Two taper roller bearings carry the shaft of a wheel motor, and this piece sets their preload. Heights are from the back face of the inner bearing's cone.

- It fills the space between that face and a split retaining ring of 78 mm outside diameter.
- The gap differs from motor to motor: 1.75 to 2.55 mm, nominally 2.45. The preload needs 0.05 mm more than the measured gap.
- The cone has a 65 mm bore with an R2 corner. Its ground shaft seat, 65.03 mm in diameter, runs on to 0.5 mm short of the retaining ring, which is a height of 2 mm with a 2.5 mm shim; its last 0.5 mm is chamfered.
- A loose ring of 78.4 mm bore surrounds the space.
- Axial load up to 45 kN, in oil.
- One per motor, 4,000 motors a year.

One solid ring, ground to suit each motor, covers the whole range from 1.8 to 2.6 mm. The nominal thickness is 2.5 mm: the 2.45 mm gap plus 0.05 mm of preload. A stack of thin shims would add faces that bed down and lose part of that 0.05 mm.

I cut it by laser from 3 mm spring steel sheet, which leaves stock on both faces for grinding them flat and parallel.

The 65.4 mm bore is centred by the end of the cone's seat with about 0.4 mm of play. The outside is 77.5 mm, clear of the surrounding ring.

Because of the cone's R2 corner, contact starts at 69 mm diameter. That leaves about 980 mm², so 45 kN gives 46 MPa.

CAD program (CadQuery, mm):

```python
"""Shim. Sets the bearings' preload, and is centred by the end of the inner cone's seat."""

import cadquery as cq

INNER = (65, 140, 36, 33, 23)
SHIM_T = 2.5
RETAINER_D = 78
SHIM = (INNER[0] + 0.4, RETAINER_D - 0.5)


def tube(bore, outside, length):
    return cq.Workplane("XY").circle(outside / 2).circle(bore / 2).extrude(length)


result = tube(*SHIM, SHIM_T)
```
